When the stage of a plate sealer runs out, something on its right side has to push the door open and hold it down. That is this part.

Datum: the door's hinge axis, stage home; y to the rear, z up, x outward from the side face of the stage's support. That face runs from y 16 to 49 and has M3 threads at y 27 and 41, z 32.5. The stage's underside is at z 38. The door's arm lies at x 2 to 8. Shut, its sloping edge runs from (y 10, z 22) to (2, 109), where it ends in a rounded tip.

The stage travels 150 forward with up to 49 N, and the door must end at 75° or more. At home the part must not touch the arm. An anvil stands at x 10 from y 30 rearward. The contact slides dry on anodised aluminium at every cycle. We need 400 a year.

A dry sliding contact at each cycle suggests acetal, milled from a block; it runs on anodised aluminium without grease.

The block is 9 wide, so it covers the 6 mm arm with 2 and 1 mm to spare and stays 1 mm off the anvil. Its front is at y 11, nearly 2 mm behind the arm's edge when the door is shut, so the door can close fully.

Its underside at z 26 sets the open angle: the arm's tip, 109 from the hinge, comes to rest under it at 77°. With the stage out, the tip lies at y -106. The block ends at y 49 - 150 = -101, so it still covers the tip by 5 mm.

A 6 mm radius on the lower front edge lets the contact pass from the front face to the underside without a step. Two M3 screws sit in counterbores 3.2 deep, with their heads below the outer face.

The model, in FreeCAD:

```python
"""Right nose.

x runs outward from the middle of the block's width, 4.5 from the support's face; the door's hinge axis is at y 13, z 15.
"""

import FreeCAD as App
import Part
from FreeCAD import Vector

STAGE_Z = 53
NOSE_Y = (24, 62)
NOSE_Z = 41
NOSE_W = 9
RIGHT = Vector(1, 0, 0)


def round_edge(shape, y, z, radius):
    """Fillets the edge along x at this y and z."""
    middle = Vector(0, y, z)
    edges = [e for e in shape.Edges if e.CenterOfMass.distanceToPoint(middle) < 1e-4]
    return shape.makeFillet(radius, edges)


CLEARANCE = {3: 3.4, 4: 4.5, 5: 5.5, 6: 6.6, 8: 9, 10: 11}  # ISO 273, medium
COUNTERBORE = {3: 6, 4: 7.5, 5: 10, 8: 14}
NOSE_HOLES = [(40, 47.5), (54, 47.5)]
s = 1

block = Part.makeBox(NOSE_W, NOSE_Y[1] - NOSE_Y[0], STAGE_Z - 1 - NOSE_Z, Vector(-NOSE_W / 2, NOSE_Y[0], NOSE_Z))
block = round_edge(block, NOSE_Y[0], NOSE_Z, 6)
block = round_edge(block, NOSE_Y[0], STAGE_Z - 1, 2)

for y, z in NOSE_HOLES:
    block = block.cut(Part.makeCylinder(CLEARANCE[3] / 2, NOSE_W + 2, Vector(-NOSE_W / 2 - 1, y, z), RIGHT))
    block = block.cut(Part.makeCylinder(COUNTERBORE[3] / 2, 3.2, Vector(s * NOSE_W / 2, y, z), RIGHT * -s))

result = block
Part.show(result)
```
